Twelve buttons and a four-way stick on a toy's remote have to close pairs of gold pads on a circuit board, with a clear click for small fingers. From the board's face, the top shell's outside is at 9.4 mm. It has eleven 11.5 mm holes, at (±18, -8.5) and in rows of three at y = 5.5, 19.5 and 33.5, 16, 15 and 14 mm apart, the middle ones 2 mm further on; a 19.5 × 10 mm one is at (0, 48). Buttons stand out 3 mm. The stick tilts 5 degrees on a 4 mm ball, on the board at (0, -29); its flat flange waits at 4.4 mm and presses 12.5 mm out on four sides. Bought conductive pills, 4 × 0.5 mm, bridge the pads. Five 8 mm screw posts, at (±20, -41), (±16, 45.5) and (0, -5.5), and a lamp's light at (-13, -46) pass through. Just above the board, the shell's inside has round ends of 28.8 mm radius about (0, -28) and 23.8 mm about (0, 36), with straight flanks between; its ceiling is at 7.4 mm. Presses reach 20 N; 60,000 remotes a year.

Sixteen separate buttons and springs would be slow to fit, so I make one silicone mat, 1 mm thick, with everything on it. It is pressed in a heated mould onto the pills, which lie in the core and come out fixed under their keys.

Each key stands 12.4 mm above the board and hangs on a cone-shaped web, 0.5 mm thick at about 40 degrees. The web buckles suddenly, which is the click; I estimate about 2 N, to be tested. Pill travel is 1.1 mm. At 20 N the pill rests on the board under 1.6 MPa. Silicone of 45 Shore A is only about 2 MPa stiff, so the key sinks roughly another millimetre, until its rim comes down too; that folds the web further, but doesn't stretch it.

For the stick there are four domes, 7 mm across and 4.4 mm high, so they just meet its flange. Their travel is 0.7 mm. At 12.5 mm out, 5 degrees of tilt gives 1.1 mm, so contact comes before the end of the tilt. An 8.5 mm hole clears the middle screw post, one of 4.4 mm the stick's ball and one of 4 mm the lamp. The key tops are rounded 0.7 mm.

Air must be able to leave the hollows: shut in, it is squeezed by a press to about half its volume, which takes some 9 N if none leaks, and drowns the 2 N click. So channels 2 mm wide and 0.3 mm deep run under the mat from hollow to hollow and out to its edge. The stick holds down only its own end of the mat; the rest would drop about 5 mm off the board when the remote is turned over. Thirteen 3 mm posts on the mat prevent that, with their tops 7.3 mm above the board, 0.1 mm short of the shell's ceiling. Seven are at (±9, -2), (±7.5, 13.5), (±7.5, 27.5) and (0, 56.7), and six along the flanks, where the outer keys would still sag, at (±23.5, -1.5), (±22, 12.5) and (±21, 26.5).

The four outer screw posts stand in 8.5 mm notches, open to the mat's edge. As round holes, the two by the stick would break through the edge by 0.1 mm, and the other two would leave a rim of 0.14 mm, which would tear. The wide key is 8 mm deep. At 9.5 mm it would fill its 10 mm hole better, but its hollow would lie only 0.25 mm from that of the middle key before it, too little to mould and to carry the webs; at 8 mm, 1 mm of mat stays between them. The price is a gap of 1 mm before and behind the key, where the others have 0.25 mm.

The part in build123d (millimetres):

```python
"""Remote mat. Here z = 0 is the remote's back; the board's face, from which the brief measures, is at z = 24.6."""

import math
from build123d import *

WALL = 2.0
FINE_DRAFT = 0.6  # degrees, on the keys' sides
WELL_D = 8.0
WEB, WEB_FOOT, WEB_HEAD, WEB_LOW, WEB_HIGH = 0.5, 1.0, 0.9, 0.6, 2.2  # a key's web at 40 degrees; in 45 Shore A it should snap at about 2 N under a round key
PILL_D, PILL_T, KEY_TRAVEL, DOME_D, DOME_TRAVEL = 4, 0.5, 1.1, 7, 0.7  # carbon pill and its gap to the board
BOARD = 1.6
MAT = 1.0
REMOTE_ENDS = ((-28, 31), (36, 26))
REMOTE_TOP = 34
REMOTE_BOARD_Z = 23
STICK_Y = -29
CROSS_DOMES = 12.5
STICK_FOOT = REMOTE_TOP - WALL - 3
STICK_BALL = 4
REMOTE_KEY_D, FIRE_KEY = 11, (0, 48, 19, 8)  # the wide key's depth leaves 1 mm of mat between its hollow and the next
REMOTE_KEYS = ((-18, -8.5), (18, -8.5), *((x * wide, y + 2 * (x == 0)) for y, wide in ((5.5, 16), (19.5, 15), (33.5, 14)) for x in (-1, 0, 1)))
REMOTE_SCREWS = tuple((x, y, REMOTE_BOARD_Z) for x, y in ((-20, -41), (20, -41), (-16, 45.5), (16, 45.5), (0, -5.5)))
STATUS_LAMP = (-13, -46)
STATUS_D = 2.6
HOLD_D, HOLD_TOP = 3, REMOTE_TOP - WALL - 0.1  # posts that hold the mat down; they end just short of the shell's ceiling
HOLDS = (*((s * x, y) for x, y in ((9, -2), (7.5, 13.5), (7.5, 27.5), (23.5, -1.5), (22, 12.5), (21, 26.5)) for s in (1, -1)), (0, 56.7))
AIR_W, AIR_DEEP = 2, 0.3  # channels that let the air out of the hollows
Z = Vector(0, 0, 1)


def tan(degrees):
    return math.tan(math.radians(degrees))


def polar(radius, degrees):
    return radius * math.cos(math.radians(degrees)), radius * math.sin(math.radians(degrees))


def post(at, way, length, d, draft=FINE_DRAFT):
    """A round post or hole from a point along a way; it widens by its draft."""
    plane = Plane(Vector(at), z_dir=way)
    return Solid.make_cone(d / 2, d / 2 + length * tan(draft), length, plane) if draft else Solid.make_cylinder(d / 2, length, plane)


def box(x0, x1, y0, y1, z0, z1):
    return Solid.make_box(abs(x1 - x0), abs(y1 - y0), abs(z1 - z0), Plane((min(x0, x1), min(y0, y1), min(z0, z1))))


def keys_on_webs(faces, way, high):
    """Silicone keys on thin conical webs that snap over, and the hollows under them; faces(more) gives their outlines on the board."""
    def through(*steps):
        outlines = [[f.moved(Pos(way * up)).outer_wire() for f in faces(more)] for more, up in steps]
        return [Solid.make_loft(list(wires), ruled=True) for wires in zip(*outlines)]

    slope = (WEB_HIGH - WEB_LOW) / (WEB_FOOT + WEB_HEAD)
    neck = WEB_LOW + WEB_FOOT * slope + WEB * math.hypot(1, slope)  # where the web's outer face meets the key
    keys = through(((neck - MAT + 0.05) / slope, MAT - 0.05), (0, neck), (-high * tan(FINE_DRAFT), high))
    keys = [k.fillet(0.7, k.faces().sort_by(Axis((0, 0, 0), way))[-1].edges()) for k in keys]
    return keys, through((WEB_FOOT, 0), (WEB_FOOT, WEB_LOW), (-WEB_HEAD, WEB_HIGH))


def pill_stubs(pills):
    """The stubs under the keys that the pills are moulded onto."""
    return [post((0, 0, PILL_T), Z, WEB_HIGH - PILL_T, PILL_D, 0).moved(place) for place in pills]


def remote_outline(less=0.0):
    (y0, r0), (y1, r1) = REMOTE_ENDS
    a = math.degrees(math.asin((r0 - r1) / (y1 - y0)))
    p, q = ([Vector(s * x, y + dy) for s in (1, -1)] for y, (x, dy) in ((y0, polar(r0 - less, a)), (y1, polar(r1 - less, a))))
    return Face(Wire([Edge.make_three_point_arc(p[1], (0, y0 - r0 + less), p[0]), Edge.make_line(p[0], q[0]),
                      Edge.make_three_point_arc(q[0], (0, y1 + r1 - less), q[1]), Edge.make_line(q[1], p[1])]))


def remote_keys(z, more=0.0):
    x, y, wide, deep = FIRE_KEY
    fire = Face(Wire.make_polygon([(x + s * (wide / 2 + more), y + t * (deep / 2 + more), z) for s, t in ((-1, -1), (1, -1), (1, 1), (-1, 1))]))
    return [*(Face(Wire.make_circle(REMOTE_KEY_D / 2 + more, Plane((x, y, z)))) for x, y in REMOTE_KEYS), fire.fillet_2d(deep / 2 + more - 0.6, fire.vertices())]


def status_hole(d=STATUS_D):
    return post((*STATUS_LAMP, REMOTE_BOARD_Z), Z, 15, d, 0)


def air_channels(top):
    """One channel under each row of hollows, from edge to edge, and one that joins the stick's domes fore and aft."""
    half, rows = AIR_W / 2, (STICK_Y, FIRE_KEY[1], *(y for x, y in REMOTE_KEYS if x > 0))
    return [*(box(-30, 30, y - half, y + half, REMOTE_BOARD_Z, top) for y in rows),
            box(-half, half, STICK_Y - CROSS_DOMES, STICK_Y + CROSS_DOMES, REMOTE_BOARD_Z, top)]


STICK_DOMES = tuple((x, STICK_Y + y) for x, y in (polar(CROSS_DOMES, a) for a in (0, 90, 180, 270)))
REMOTE_PILLS = tuple(Pos(x, y, REMOTE_BOARD_Z + BOARD + gap) for gap, centres in ((KEY_TRAVEL, (*REMOTE_KEYS, FIRE_KEY[:2])), (DOME_TRAVEL, STICK_DOMES)) for x, y in centres)

z = REMOTE_BOARD_Z + BOARD
keys, hollows = keys_on_webs(lambda more: remote_keys(z, more), Z, REMOTE_TOP + 3 - z)
domes, under = keys_on_webs(lambda more: [Face(Wire.make_circle(DOME_D / 2 + more, Plane((x, y, z)))) for x, y in STICK_DOMES], Z, STICK_FOOT - z)
with BuildPart() as mat:
    extrude(remote_outline(WALL + 1).moved(Pos(0, 0, z)), MAT)
    add([*keys, *domes, *(post((x, y, HOLD_TOP), -Z, HOLD_TOP - z - MAT / 2, HOLD_D) for x, y in HOLDS)])
    add([*hollows, *under, post(REMOTE_SCREWS[-1], Z, 5, WELL_D + 0.5, 0), post((0, STICK_Y, z), Z, 2, STICK_BALL + 0.4, 0), status_hole(4)], mode=Mode.SUBTRACT)
    with BuildSketch(Plane.XY.offset(REMOTE_BOARD_Z)):  # notches for the outer screw posts, open to the edge
        with Locations(*((x + math.copysign(10, x), y) for x, y, _ in REMOTE_SCREWS[:-1])):
            SlotCenterToCenter(20, WELL_D + 0.5)
    extrude(amount=5, mode=Mode.SUBTRACT)
    add(air_channels(z + AIR_DEEP), mode=Mode.SUBTRACT)
    add(pill_stubs(REMOTE_PILLS))

result = mat.part
```
